When a robotic mower drives into its dock, two upright brass contacts at its front meet sprung fingers; this part holds those contacts out ahead of the chassis. It mounts under a flat plastic pad with two bosses for 4.2 mm screws, 40 mm apart, and must pass round the cover's front wall, 41 mm ahead of those screws. From the pad's face and the line of the screws, each contact's seat lies 65 mm up, with its 2.9 mm screw 72 mm ahead and 13 mm off the centre line. The contacts are angles 12 mm wide with an inner bend of 1.2 mm, whose upright legs hang down in front of the seats to 23.2 mm below them, with their backs 81.2 mm ahead. If the mower docks at peak drive, they are pushed rearward with 116 N in all, 54 mm above the mount. It is wet outdoors, and the yearly need is 20,000.

The seats are 65 mm above the mount and 72 mm ahead of it, so the part is a bracket with a long lever. I mould it in PA6-GF30, which is stiff and insulates the contacts from each other.

A 3 mm foot lies under the pad, a sloping wall climbs past the cover, and a shelf carries a hollow tower for the contacts. The weakest place is where foot and slope meet: 116 N × 54 mm on a section 60 wide and 3 thick gives 70 MPa, which the nylon bears, though with less margin when moist. Three gussets stiffen the slope above it.

The tower's front face lies right behind the contacts, so the fingers press them against plastic and do not bend them. Its top edge is rounded to 1.3 mm to clear the contacts' inner bend. The tower is cored from below to 2.8 mm walls, with a boss for each contact screw. The parting follows the stepped underside, and no slide is needed.

The model, in CadQuery:

```python
"""Charge nose, placed as in the mower: the origin lies on the ground under the drive axle, z is up and ahead is -x.
The pad's face is at z = 66, and the line of the mounting screws at x = -337."""

import math
import cadquery as cq

SIDES = (-1, 1)
CLEAR = 4.5
SMALL_PILOT = 2.3
SMALL_BOSS = 6.4
NOSE_PROFILE = [(-322, 63), (-384, 63), (-403, 104), (-419.4, 104), (-419.4, 107), (-401, 107), (-382, 66), (-322, 66)]
NOSE_PLAN = [(-422, 24), (-405, 24), (-403, 47), (-384, 30), (-323, 30, 12)]
NOSE_SCREW, CONTACT, CONTACT_Z = (-337, 20), (-409, 13), 131
NOSE_TOWER, NOSE_WALL = (-418.2, -400.4, 22.5), 2.8  # backs the contacts
CONTACT_BEND = 1.2


def slope(degrees):
    return math.tan(math.radians(degrees))


def both(points):
    """Each place, on the left and on the right."""
    return [(x, side * y) for x, y in points for side in SIDES]


def whole(half):
    """A closed outline from its half on +y."""
    return [*half, *((p[0], -p[1], *p[2:]) for p in reversed(half) if p[1])]


def rect(x0, x1, y0, y1):
    return [(x0, y0), (x0, y1), (x1, y1), (x1, y0)]


def outline(points, r=0.0, inset=0.0, z=0.0):
    """A clockwise polygon at height z, moved in by inset, its corners rounded by r or by the point's own third value."""
    flat = [cq.Vector(p[0], p[1], z) for p in points]
    corners = []
    for k, p in enumerate(flat):
        a, b = (p - flat[k - 1]).normalized(), (flat[(k + 1) % len(flat)] - p).normalized()
        na, nb = (cq.Vector(t.y, -t.x, 0) for t in (a, b))
        tip = p + (na + nb) * (inset / (1 + na.dot(nb)))
        size = points[k][2] if len(points[k]) > 2 else r
        if not size:
            corners.append([tip])
            continue
        size -= inset
        half = math.acos(a.dot(b)) / 2
        run = size * math.tan(half)
        corners.append([tip - a * run, tip + (b - a).normalized() * (size * (1 / math.cos(half) - 1)), tip + b * run])

    edges = []
    for here, ahead in zip(corners, corners[1:] + corners[:1]):
        if len(here) == 3:
            edges.append(cq.Edge.makeThreePointArc(*here))
        edges.append(cq.Edge.makeLine(here[-1], ahead[0]))
    return cq.Wire.assembleEdges(edges)


def pad(points, r, z0, z1, draft):
    """A drafted block that narrows from z0 toward z1."""
    wires = [outline(points, r, 0, z0), outline(points, r, abs(z1 - z0) * slope(draft), z1)]
    return cq.Workplane(obj=cq.Solid.makeLoft(wires, True))


(front, rear, half), shelf = NOSE_TOWER, NOSE_PROFILE[2][1]

nose = (
    cq.Workplane("XZ")
    .polyline(NOSE_PROFILE)
    .close()
    .extrude(60, both=True)
    .intersect(pad(whole(NOSE_PLAN), 0, 60, 110, draft=1))
)

tower = (
    pad(rect(front, rear, -half, half), 2, shelf + 1, CONTACT_Z, draft=0.6)
    .faces(">Z")
    .edges()
    .fillet(CONTACT_BEND + 0.1)
)
pocket = pad(
    rect(front + NOSE_WALL, rear - NOSE_WALL, NOSE_WALL / 2, half - NOSE_WALL),
    1, shelf, CONTACT_Z - NOSE_WALL, draft=0.6,
)
nose = nose.union(tower).cut(pocket).cut(pocket.mirror("XZ"))

# screw bosses behind the contacts
for x, y in both([CONTACT]):
    boss = cq.Solid.makeCone(
        SMALL_BOSS / 2, SMALL_BOSS / 2 - 11 * slope(1), 11,
        cq.Vector(x, y, CONTACT_Z - 1), cq.Vector(0, 0, -1),
    )
    nose = nose.union(cq.Workplane(obj=boss))

# drafted gussets under the shelf
gusset = [(front, shelf + 1), (rear - 1.6, shelf + 1), (-388, 75)]
root = 2.4 / 2
tip = root - (shelf + 2 - 70) * slope(0.6)
rib = (
    cq.Workplane("YZ", origin=(-420, 0, 0))
    .polyline([(-root, shelf + 2), (root, shelf + 2), (tip, 70), (-tip, 70)])
    .close()
    .extrude(40)
    .intersect(cq.Workplane("XZ").polyline(gusset).close().extrude(3, both=True))
)
for y in (NOSE_WALL / 2 - half, 0, half - NOSE_WALL / 2):
    nose = nose.union(rib.translate((0, y, 0)))

# pilots for the contact screws, with their lead-in
nose = (
    nose.copyWorkplane(cq.Workplane("XY", origin=(0, 0, CONTACT_Z)))
    .pushPoints(both([CONTACT]))
    .cskHole(SMALL_PILOT, SMALL_PILOT + 1.0, 90, depth=10)
)

# mounting screws
nose = (
    nose.copyWorkplane(cq.Workplane("XY", origin=(0, 0, 70)))
    .pushPoints(both([NOSE_SCREW]))
    .hole(CLEAR, depth=10)
)

result = nose
```
